This is the fixed floor of a rover's turning camera head. Datum: pan axis and the underside; y to the rear.

- It stands on a support with M4 threads at (±57, 51). Two M5 bolts also come up through the support at (±24, 27).
- A laser scanner stands below the front part, its top 3 mm under the datum.
- The bearing post has a 44 mm spigot, 2 mm long, and a 64 mm foot. Four M3 screws on a 55 mm circle, the first at 45°, come from below. Inside the post turns the head's spindle, 25 mm across, its end level with the spigot's.
- The head's skirt, 132 to 140 mm across, turns with its lower edge at 5.5 mm.
- On the axis, a slip ring's stub with flats 4 mm apart must be kept from turning. Its cable and plug drop through just behind it.
- A 6 × 3 mm magnet sits at (0, −51), and a 4 mm stop pin at (0, 60) takes 1.8 N m of pan torque.

The head weighs about 1.6 kg; shocks reach 2 g. It works in rain. Five a year.

One flat plate can hold the post, stop the slip ring and close the head from below. I mill it from 6061-T6, 5 mm thick.

The round part is 136 mm across, so its edge lies under the middle of the turning skirt and leaves a 0.5 mm gap that rain has to find its way through. Behind it, two ears reach the support's M4 threads. The M5 bolts screw into the plate itself.

Underneath, the post's screws are countersunk, because the scanner is only 3 mm away. On top, a recess 3 mm deep centres the post's spigot and leaves 1 mm under the turning spindle.

A 4.1 mm slot holds the stub's flats and opens into a 14 × 12 mm window behind. The cable and plug go down through the window, and the slip ring can be fitted with its cable attached.

The stop pin is pressed in at 60 mm radius, where 1.8 N m makes only 30 N.

CAD program (FreeCAD, mm):

```python
"""Head base."""

from math import acos, atan2, cos, degrees, dist, hypot, radians, sin

import FreeCAD as App
import Part
from FreeCAD import Vector

CLEAR = {2: 2.4, 2.5: 2.9, 3: 3.4, 4: 4.5, 5: 5.5, 6: 6.6}
SINK = 2.24  # head of an ISO 10642 screw, in diameters
GRIP = 0.02  # off the hole that grips the stop pin
WEDGE_NOSE = (18, -5)
WEDGE_EAR = (57, 51)
WEDGE_EAR_R = 9
WEDGE_BOLT = (24, 27)
LEAD_HOLE_Y = 12
BASE_D, BASE_T = 136, 5
POST_PILOT = 44
POST_PCD = 55
STUB_FLATS = 4
STOP_PIN_R = 60
HOME_R = 51


def polar(r, angle, centre=(0, 0)):
    return (centre[0] + r * cos(radians(angle)), centre[1] + r * sin(radians(angle)))


def tangent(point, centre, r, hand):
    """Where a line from the point touches the circle; hand 1 passes it on the left."""
    return polar(r, degrees(atan2(point[1] - centre[1], point[0] - centre[0]) - hand * acos(r / dist(point, centre))), centre)


def both(points):
    """The points and their mirror images across x = 0."""
    return [(s * x, y) for s in (1, -1) for x, y in points]


def sunk(size, depth, x, y):
    """A countersunk clearance hole, up from the underside."""
    r, head = CLEAR[size] / 2, SINK * size / 2
    hole = Part.makeCylinder(r, depth, Vector(x, y, 0))
    return hole.fuse(Part.makeCone(head, r, head - r, Vector(x, y, 0)))


def bore(d, depth, x, y, lead=0):
    """A flat-bottomed bore down from the top, with a lead-in."""
    hole = Part.makeCylinder(d / 2, depth, Vector(x, y, BASE_T - depth))
    if lead:
        hole = hole.fuse(Part.makeCone(d / 2, d / 2 + lead, lead, Vector(x, y, BASE_T - lead)))
    return hole


def half_wedge():
    """The wedge's half on the +x side, as thick as the base."""
    touch = Vector(*tangent(WEDGE_NOSE, WEDGE_EAR, WEDGE_EAR_R, -1), 0)
    back = Vector(*polar(WEDGE_EAR_R, 90, WEDGE_EAR), 0)
    lines = Part.makePolygon([back, Vector(0, back.y, 0), Vector(0, WEDGE_NOSE[1], 0), Vector(*WEDGE_NOSE, 0), touch])
    ear = Part.Arc(touch, Vector(*polar(WEDGE_EAR_R, 20, WEDGE_EAR), 0), back).toShape()
    return Part.Face(Part.Wire(lines.Edges + [ear])).extrude(Vector(0, 0, BASE_T))


POST_SCREWS = [polar(POST_PCD / 2, angle) for angle in range(45, 360, 90)]

# the disc is turned so that its seam falls inside the wedge
disc = Part.makeCylinder(BASE_D / 2, BASE_T).rotated(Vector(0, 0, 0), Vector(0, 0, 1), 45)
wedge = half_wedge()
base = disc.fuse([wedge, wedge.mirror(Vector(0, 0, 0), Vector(1, 0, 0))]).removeSplitter()
corners = [
    e for e in base.Edges
    if abs(hypot(e.CenterOfMass.x, e.CenterOfMass.y) - BASE_D / 2) < 0.1 and e.CenterOfMass.y > 1
]
base = base.makeFillet(8, corners)

cuts = [bore(POST_PILOT, 3, 0, 0, 0.3), bore(6.1, 3, 0, -HOME_R)]

# the slip ring's plug passes the window, and its stub lies in the fork
window = Part.makeBox(14, 12, BASE_T, Vector(-7, LEAD_HOLE_Y + 1 - 6, 0))
window = window.makeFillet(3, [e for e in window.Edges if abs(e.CenterOfMass.z - BASE_T / 2) < 0.01])
fork = STUB_FLATS + 0.1
slot = Part.makeBox(fork, LEAD_HOLE_Y + 2, BASE_T, Vector(-fork / 2, -1, 0))
slot_end = Part.makeCylinder(fork / 2, BASE_T, Vector(0, -1, 0))
cuts.append(window.fuse([slot, slot_end]).removeSplitter())

for d, places in ((5, both([WEDGE_BOLT])), (CLEAR[4], both([WEDGE_EAR])), (4 - GRIP, [(0, STOP_PIN_R)])):
    cuts += [Part.makeCylinder(d / 2, BASE_T, Vector(x, y, 0)) for x, y in places]
cuts += [sunk(3, BASE_T, x, y) for x, y in POST_SCREWS]

result = base.cut(cuts).removeSplitter()
Part.show(result)
```
